Background: on a toboggan, two short chains hold the curled front down. Each hangs from the lower end of a tow bolt, and this part joins the two.

Datum: the bolt's axis where it leaves the flat wooden underside.

1. The bolt is M5. Its lock nut, 8 mm across flats and 6.2 mm high, clamps the part against the wood and is tightened with a socket.
2. The chain leads away at 42 degrees below that underside.
3. Its end link is of 2.5 mm wire, 5 mm wide and 14 mm long inside, and must stay on for good.
4. Pull: 390 N in normal towing, and 700 N if one bolt takes it all.
5. Wet snow, and bare hands nearby.
6. Quantity: 6,000 a year.

A flat strip would be bent by the chain's slanting pull: about 300 MPa beside the nut at 390 N, above the 235 MPa yield of S235 steel. So the strip is bent by 42 degrees and its leg lies in line with the chain.

It is 16 mm wide and 2.5 mm thick. The worst place is then the chain's hole, where the link sits 2.5 mm off the leg's middle: 13 MPa of tension and 79 MPa of bending, or about 165 MPa at 700 N.

A 4 mm rivet in a 4.2 mm hole holds the link permanently. The bolt hole is 5.3 mm. Both holes keep at least two thicknesses to the edges and the bend, so one die can pierce and blank the part before bending. The leg runs 13.5 mm from bend to rivet, which leaves room for the socket.

The ends have 6 mm corners. Tumbling takes off the burrs, and zinc plating protects against the wet.

The model, in CadQuery:

```python
"""Chain lug. Its face toward the wood is at z = 0, the tow bolt's hole at the origin."""

import cadquery as cq

BOLT_HOLE = 5.3
LUG_W, LUG_T, LUG_CORNER = 16, 2.5, 6
LUG_FOOT, LUG_LEG = 8, 13.5  # straight from each hole to the bend
LUG_BEND = 42
LUG_R = 2.5
LUG_HOLE = 4.2
LUG_EYE = cq.Location((0, LUG_FOOT, -LUG_T - LUG_R), (-LUG_BEND, 0, 0)) * cq.Location(
    (0, LUG_LEG, LUG_R)
)  # the rivet's hole, on the leg's underside


def leg_point(y, z):
    """A point of the side profile, measured along and across the leg from the rivet's hole."""
    return (LUG_EYE * cq.Location((0, y, z))).toTuple()[0][1:]


lug = (
    cq.Workplane("YZ")
    .moveTo(-LUG_W / 2, 0)
    .lineTo(LUG_FOOT, 0)
    .tangentArcPoint(leg_point(-LUG_LEG, LUG_T), relative=False)
    .lineTo(*leg_point(LUG_W / 2, LUG_T))
    .lineTo(*leg_point(LUG_W / 2, 0))
    .lineTo(*leg_point(-LUG_LEG, 0))
    .tangentArcPoint((LUG_FOOT, -LUG_T), relative=False)
    .lineTo(-LUG_W / 2, -LUG_T)
    .close()
    .extrude(LUG_W / 2, both=True)
    .faces("<Y or >Y")
    .edges("not |X")
    .fillet(LUG_CORNER)
)
bolt_hole = cq.Workplane("XY").circle(BOLT_HOLE / 2).extrude(2 * LUG_T, both=True)
rivet_hole = cq.Workplane(cq.Plane(LUG_EYE)).circle(LUG_HOLE / 2).extrude(1.5 * LUG_T, both=True)

result = lug.cut(bolt_hole).cut(rivet_hole)
```
